- Lets the user of a person scale set the pointer to zero with a thumb, from behind.
- It turns an upright M5 hexagon screw: head 8 mm across flats, 3.5 mm high. Datum: the screw's axis and the underside of its head.
- A steel post stands on top of that head with a toe 4 × 2 mm and 3 mm long; above the toe the post is 34 mm wide. The post does not turn.
- The screw drags with 0.15 to 0.5 Nm and travels 1 mm down and 3.7 mm up.
- The base's rear wall is 25.4 mm from the axis. Its slot is 72 mm wide and runs from 0.3 mm below the datum to 9.2 mm above.
- The platform's skirt, cut away here, is 33 mm from the axis.
- Dry rooms; 20,000 a year.

The rim has to stand out past the skirt, so the wheel is 74 mm in diameter and shows 4 mm there. That radius also keeps it within a thumb's strength: 0.15 Nm/0.037 m = 4 N at the least drag, and 0.5 Nm/0.037 m = 14 N at the most.

I mould it in acetal. A hexagonal pocket, 7.95 mm across flats, presses over the 8 mm head and drives it without a further fastener. With plain flats it grips only the largest heads: ISO 4017 allows 7.78 to 8.00 mm, and the smallest sits 0.17 mm loose, so that the rim can tip and rub in the slot. Each flat of the pocket therefore has an upright crush rib 0.15 mm high; with 7.65 mm between opposite ribs it grips every head, the smallest by 0.13 mm. A 2 mm web covers the head. Its 4.9 mm hole lets the post's toe through to stand on the steel, and the post's shoulder stays 1 mm above the web.

The rim's lower edge is 1 mm above the datum, so at the lowest setting it still clears the slot by 0.3 mm. At the highest, the top of the 5.5 mm high wheel just reaches the slot's upper edge. Forty flutes, 0.9 mm deep, give the thumb a hold. They run straight up and down and, like the rim, have a slight draft, so the mould opens without slides.

The part in CadQuery (millimetres):

```python
"""Zero wheel. Fluted thumb wheel, pressed over the 8 mm hexagon of an ISO 4017 M5 screw."""

import math

import cadquery as cq

WHEEL_D, WHEEL_H, WHEEL_FLUTES = 74, 5.5, 40
BOLT_HEAD = 3.5
POCKET, CRUSH_RIB = 7.95, 0.15  # across flats, and the height of the rib on each flat


def revolved(*corners):
    return cq.Workplane("XZ").polyline(corners).close().revolve(360, (0, 0, 0), (0, 1, 0))


r = WHEEL_D / 2
wheel = revolved((2.45, BOLT_HEAD), (2.45, WHEEL_H), (r - 0.1, WHEEL_H), (r, 1), (r - 2.6, 1), (r - 2.7, BOLT_HEAD), (6.5, BOLT_HEAD), (6.4, 0), (2.45, 0))
hexagon = cq.Workplane("XY").polygon(6, POCKET / math.cos(math.pi / 6)).extrude(BOLT_HEAD)
ribs = (
    cq.Workplane("XY")
    .polarArray(POCKET / 2 + CRUSH_RIB, 30, 360, 6)
    .eachpoint(cq.Solid.makeCylinder(2 * CRUSH_RIB, BOLT_HEAD))
)
flutes = (
    cq.Workplane("XY")
    .polarArray(r + 0.7, 180 / WHEEL_FLUTES, 360, WHEEL_FLUTES)
    .eachpoint(cq.Solid.makeCone(1.55, 1.65, WHEEL_H))
)

result = wheel.cut(hexagon.cut(ribs)).cut(flutes)
```
